- Closes the open side of the tray on a robot's carton clamp and ties its two side plates together.
- Measured from the tool axis, z up; this side is negative y.
- Side plates: inner faces at x = ±206, ending at y = -222, from z = -70 to 36. Permanent joint.
- Gripper plate: edge at y = -111, top at z = 3. Leave 1.5 mm, because the tray is lowered over it.
- An air valve, screwed to the gripper plate afterwards, overhangs this part as far as y = -148, from x = 153 to 179. Its underside there is at z = 5.
- Underneath, a moving jaw opens as far as y = -134. Its top is at z = -44 and it must stay free. Its screws, at z = -62 and -90, are driven from this side with the tray in place.
- No clamping force reaches this part; it keeps the frame square while joined and handled.
- Wet cleaning in food plants; 1,000 a year.

Nothing may hang down here, since the moving jaw opens underneath and a key must reach its screws from outside. All the stiffness has to come from above, so I use an angle with a single bend.

The level leg runs from y = -222 to -112.5, flush with the gripper plate's top and 1.5 mm off its edge. Its underside is at z = -1, which leaves 43 mm over the jaw. Its top passes 2 mm under the air valve, so nothing may stand up from it there. The other leg stands up along the outer edge to z = 36, level with the side plates. It closes the tray and keeps the 412 mm span from sagging in the welding jig. Against twisting it adds only about a quarter to a flat strip's stiffness, since an angle is an open section, so the jig must hold both ends true until they are welded.

Without clamping force a thinner sheet would carry the load. I take 4 mm so that the fillet welds join it to the side plates without burning through. Stainless 304 suits wet cleaning. The blank is laser cut without any holes, bent, brushed, and passivated after welding.

The model, in CadQuery:

```python
"""Right deck. x here is y from the tool axis, and y here is -x from it; z is the same."""

import cadquery as cq

TRAY_WIDE = 412
TRAY_RIGHT = -222
SIDE_Z = (-70, 36)
PLATE_HALF = 111
PLATE_Z = (-22, 3)
DECK_GAP = 1.5

DECK = 4
DECK_EDGE = PLATE_HALF + DECK_GAP
radius = 1.5 * DECK
end_radius = 2

result = (
    cq.Workplane("XZ")
    .polyline([
        (TRAY_RIGHT, SIDE_Z[1]),
        (TRAY_RIGHT, PLATE_Z[1] - DECK),
        (-DECK_EDGE, PLATE_Z[1] - DECK),
        (-DECK_EDGE, PLATE_Z[1]),
        (TRAY_RIGHT + DECK, PLATE_Z[1]),
        (TRAY_RIGHT + DECK, SIDE_Z[1]),
    ])
    .close()
    .extrude(TRAY_WIDE / 2, both=True)
    .edges(cq.selectors.NearestToPointSelector((TRAY_RIGHT + DECK, 0, PLATE_Z[1])))
    .fillet(radius)
    .edges(cq.selectors.NearestToPointSelector((TRAY_RIGHT, 0, PLATE_Z[1] - DECK)))
    .fillet(radius + DECK)
    .edges("(>Z and |X) or (>X and |Z)")
    .fillet(end_radius)
)
```
